- Flat control plate at the rear of a low transport vehicle. Datum: its centre, x across and y up.
- It goes in through a window 323 mm wide, measured straight across, and 175 mm high, and lies on a steel frame whose clear opening is 280 x 149 mm.
- It carries a touch screen with a 130 x 92 mm bezel, which clips into a 120 x 82 mm cut-out, and four 22 mm push buttons with 28 mm bezels and 27 mm nuts behind.
- A laser scanner stands behind it. Its beam is level, at y = -48.5 mm, and starts 43.5 mm behind the plate's back. It must see at least 120° and no arm may pass through.
- The plate comes off from outside, with screen and buttons on it.
- Load: fingers pressing. Indoors.
- 200 a year.

Everything here is a hole in a flat plate, so one laser cut makes it, in 2 mm DC01, powder-coated black. The outside is 322 x 171 mm, which leaves 0.5 mm at the sides and 2 mm above and below in the window.

The scanner's slot comes first. At 260 mm wide it opens the view to about 140°, and at 20 mm high it keeps an arm out. It crosses the lower part of the plate, so screen and buttons share what is above.

The screen's cut-out is centred at (60, 20), which puts its bezel 12.5 mm above the slot. The four 22.3 mm button holes stand to the left in two rows, at y = 0 and 56. Their nuts stay inside the frame's opening.

Four M4 screws at (±151, ±70) reach the frame outside that opening. They are turned from outside, and the plate lifts off with all that it carries.

The part in build123d (millimetres):

```python
"""Fascia."""

from build123d import *

BODY_R = 500
BASE_Z = 30
BASE_T = 6
BASE_TOP = BASE_Z + BASE_T
WINDOW_Z0 = 70
WINDOW_Z1 = 245
FASCIA_W = 322
FASCIA_H = 171
FASCIA_T = 2
FASCIA_Z = (WINDOW_Z0 + WINDOW_Z1) / 2
FASCIA_SCREWS = [(u, v) for u in (-151, 151) for v in (-70, 70)]
SCREEN_AT = (60, 20)
SCREEN_CUT = (120, 82)
BUTTONS = [(-115, 56), (-115, 0), (-42, 56), (-42, 0)]
BUTTON_HOLE = 22.3
SCANNER_SLOT = 20  # no arm passes; ISO 13857 asks 120 from such a slot to moving parts, and the vehicle's gears lie farther behind
REAR_SLOT = (260, SCANNER_SLOT)  # in the fascia
SCANNER_Z = (113, BASE_TOP)
SCANNER_BEAM = 73
CLEAR = {3: 3.4, 4: 4.5, 5: 5.5, 6: 6.6, 8: 9, 10: 11}


def through(points, d):
    """Holes along z through the part being built."""
    with Locations(*points):
        Cylinder(d / 2, 2 * BODY_R, mode=Mode.SUBTRACT)


with BuildPart() as fascia:
    with BuildSketch():
        RectangleRounded(FASCIA_W, FASCIA_H, 3)
        with Locations(SCREEN_AT):
            RectangleRounded(*SCREEN_CUT, 1, mode=Mode.SUBTRACT)
        with Locations((0, SCANNER_Z[1] + SCANNER_BEAM - FASCIA_Z)):
            RectangleRounded(*REAR_SLOT, 4, mode=Mode.SUBTRACT)
    extrude(amount=FASCIA_T)
    through(BUTTONS, BUTTON_HOLE)
    through(FASCIA_SCREWS, CLEAR[4])

result = fascia.part
```
